Datum: the open end of a 14 mm cylinder in aluminium; depths inwards.
- Job: opens and shuts a compressed-air outlet in a gripper. Air at 0.5 to 0.6 MPa on its front opens it; pilot air and a spring behind shut it.
- The cylinder is reamed to 19.5 mm and only 13.6 mm wide from there to its flat floor at 20.5 mm. The outlet, 4.5 mm, is in the middle of the floor.
- Supply enters from the side by a 5 mm hole centred 16 mm deep, and must reach the front when the valve is shut.
- A flat cover closes the open end and stops the piston. Stroke is 6 mm.
- A rubber disc, 7 mm across and 2 mm thick, is bonded into the front and stands 0.8 mm proud. Shut, the metal front is 0.5 mm off the floor.
- Spring: 9 mm outside, 22 N shut and 39 N open, reaching 11 mm into the piston.
- 2,400 a year.

This is a round part with every feature on one axis, so it is turned. Free-cutting brass machines quickly and slides well on greased aluminium.

The cylinder's 20.5 mm less the 6 mm stroke and the 0.5 mm gap gives a length of 14 mm. The head is 9 mm long and 13.9 mm across, which leaves 0.05 mm a side. It stays inside the reamed part. Ahead of it the stem is 11.5 mm, so supply air surrounds it and it clears the narrower end.

Shut, 0.5 MPa acts on the ring outside the 7 mm disc: 154 - 38.5 = 115 mm², or 58 N against the spring's 22 N. Fully open, 77 N stands against 39 N.

A groove 2 mm wide takes a 1.5 mm O-ring. One millimetre of brass remains between it and the 9.4 mm spring pocket. The front pocket is 1.2 mm deep for the rubber, with a 1.8 mm web behind it.

The part in build123d (millimetres):

```python
"""Valve piston. From its back at z = 0: head, stem, and the pocket of the seal that shuts the outlet."""

from build123d import *

GROOVE_W = 2
GLAND = 1.3
CYLINDER_D = 14
PISTON_PLAY = 0.1
PISTON_L = 14
PISTON_HEAD = 9
PISTON_RING = 3.5
PISTON_STEM_D = 11.5
POPPET_D = 7
POPPET_POCKET = 1.2
SPRING_ROOM = 9.4
SPRING_POCKET = 11
DOWN = (Align.CENTER, Align.CENTER, Align.MAX)


def on_top(z, points):
    """Places on a face that looks up."""
    return Locations(*[(x, y, z) for x, y in points])


def from_below(z, points):
    """Places on a face that looks down."""
    return Locations(*[Location((x, y, z), (180, 0, 0)) for x, y in points])


def bore(d, depth):
    Cylinder(d / 2, depth, align=DOWN, mode=Mode.SUBTRACT)


def turned(points, mode=Mode.ADD):
    """Revolves an outline of (radius, z) about z."""
    with BuildSketch(Plane.XZ) as outline:
        Polygon(*points, align=None)
    revolve(outline.sketch, Axis.Z, mode=mode)


def ring_groove(bore_d, z):
    """The groove of an O-ring that seals in a bore, about its middle."""
    root = bore_d / 2 - GLAND
    turned([(root, z - GROOVE_W / 2), (bore_d, z - GROOVE_W / 2), (bore_d, z + GROOVE_W / 2), (root, z + GROOVE_W / 2)], Mode.SUBTRACT)


HEAD_R, STEM_R, PISTON_BREAK = (CYLINDER_D - PISTON_PLAY) / 2, PISTON_STEM_D / 2, 0.4
PISTON_OUTLINE = [(HEAD_R, PISTON_HEAD - PISTON_BREAK), (HEAD_R - PISTON_BREAK, PISTON_HEAD), (STEM_R, PISTON_HEAD), (STEM_R, PISTON_L - PISTON_BREAK),
                  (STEM_R - PISTON_BREAK, PISTON_L)]

with BuildPart() as piston:
    turned([(0, 0), (HEAD_R - PISTON_BREAK, 0), (HEAD_R, PISTON_BREAK), *PISTON_OUTLINE, (0, PISTON_L)])
    ring_groove(CYLINDER_D, PISTON_RING)
    with on_top(PISTON_L, [(0, 0)]):
        bore(POPPET_D, POPPET_POCKET)
    with from_below(0, [(0, 0)]):
        bore(SPRING_ROOM, SPRING_POCKET)

result = piston.part
```
